Stacked 80 mm high, 228 of these sheets form the stator of a three-phase, eight-pole servo motor that runs at 5,000 rpm; at 1,500 motors a year that is 342,000 sheets. About the motor's axis, a rotor 65 mm across turns inside, and the pack is shrunk into an aluminium frame with a 102 mm bore, where it must stay gripped at 170 °C. The end windings may fill the ring between 68 and 88 mm, and the sheets have to be joined into one body before winding, with nothing standing proud of the outside.

At 5,000 rpm eight poles reverse the field at 333 Hz, so eddy losses matter and the sheet is 0.35 mm M270-35A. At 342,000 a year a progressive die pays.

There are 24 slots, one for each pole and phase. The teeth have parallel flanks 4.8 mm apart, so the flux density stays even along them. Three teeth feed a pole and the yoke carries half its flux, which asks for 7.2 mm; it is 7 mm deep outside the 88 mm slot circle. Slot mouths are 2.4 mm wide. The 66 mm bore leaves a 0.5 mm air gap.

The outside is 102.22 mm. Aluminium outgrows steel by about 0.176 mm at 170 °C, which leaves a grip of about 0.044 mm. The frame's bore, made to JS7, may come out 0.0175 mm larger, and then 0.026 mm is left. An outside of 102.18 mm would keep only about 0.004 mm, and some packs would be loose at that heat. The frame, which opens by almost 0.48 mm at 220 °C, still takes the pack. The larger outside also strains the frame about a fifth more than 102.18 mm would. If the pack gave nothing, the frame would see about 150 MPa on average, near the yield strength of its 6063-T6, so the stress where its wall is thinnest still has to be worked out, and the grip at 170 °C has to be tested. The frame's ends open by about 0.086 mm instead of 0.07 mm, so the designers of the front shield and the brake housing are asked to make the spigots that enter them 0.016 mm larger, 100.056 and 102.056 mm. Six grooves, 4 mm wide at the floor, take weld beads below the outside. They lie behind teeth, where the yoke has most metal. Even so, only 5.8 mm is left between a groove and the nearest slot corners, a fifth less than the 7.2 mm asked for, so the yoke saturates sooner there.

The model, in build123d:

```python
"""Stator lamination."""

import math
from build123d import *

SHRINK = 0.22  # stator over its frame, which takes it at 220 C; at 170 C about 0.044 is left, or 0.026 in the largest bore
STATOR_D = 102
STATOR_BORE = 66
LAMINATION, SLOTS, SLOT_D, TOOTH, SLOT_MOUTH, TOOTH_TIP = 0.35, 24, 88, 4.8, 2.4, 1.2
WELD_GROOVES, WELD_GROOVE, WELD_GROOVE_DEPTH = 6, 4, 1.2  # behind every fourth tooth
FIRST_SLOT = 180 / SLOTS  # the weld grooves lie behind teeth


def slot_corners(inset=0):
    """One slot on +x, between teeth with parallel flanks."""
    half = math.radians(180 / SLOTS)
    near, far = STATOR_BORE / 2 + TOOTH_TIP + inset, SLOT_D / 2 - inset
    wide = [x * math.tan(half) - (TOOTH / 2 + inset) / math.cos(half) for x in (near, far)]
    return [(near, -wide[0]), (far, -wide[1]), (far, wide[1]), (near, wide[0])]


def weld_groove_corners():
    """One groove on +x, in which the bead stays under the pack's outside."""
    floor, beyond = STATOR_D / 2 - WELD_GROOVE_DEPTH, STATOR_D / 2 + 0.5
    return [(floor, WELD_GROOVE / 2), (floor, -WELD_GROOVE / 2), (beyond, -WELD_GROOVE / 2 - 1), (beyond, WELD_GROOVE / 2 + 1)]


with BuildPart() as lamination:
    with BuildSketch():
        Circle((STATOR_D + SHRINK) / 2)
        Circle(STATOR_BORE / 2, mode=Mode.SUBTRACT)
        with PolarLocations(0, SLOTS, FIRST_SLOT):
            Polygon(*slot_corners(), align=None, mode=Mode.SUBTRACT)
        with PolarLocations(STATOR_BORE / 2, SLOTS, FIRST_SLOT):
            Rectangle(3 * TOOTH_TIP, SLOT_MOUTH, mode=Mode.SUBTRACT)
        with PolarLocations(0, WELD_GROOVES):
            Polygon(*weld_groove_corners(), align=None, mode=Mode.SUBTRACT)
    extrude(amount=LAMINATION)

result = lamination.part
```
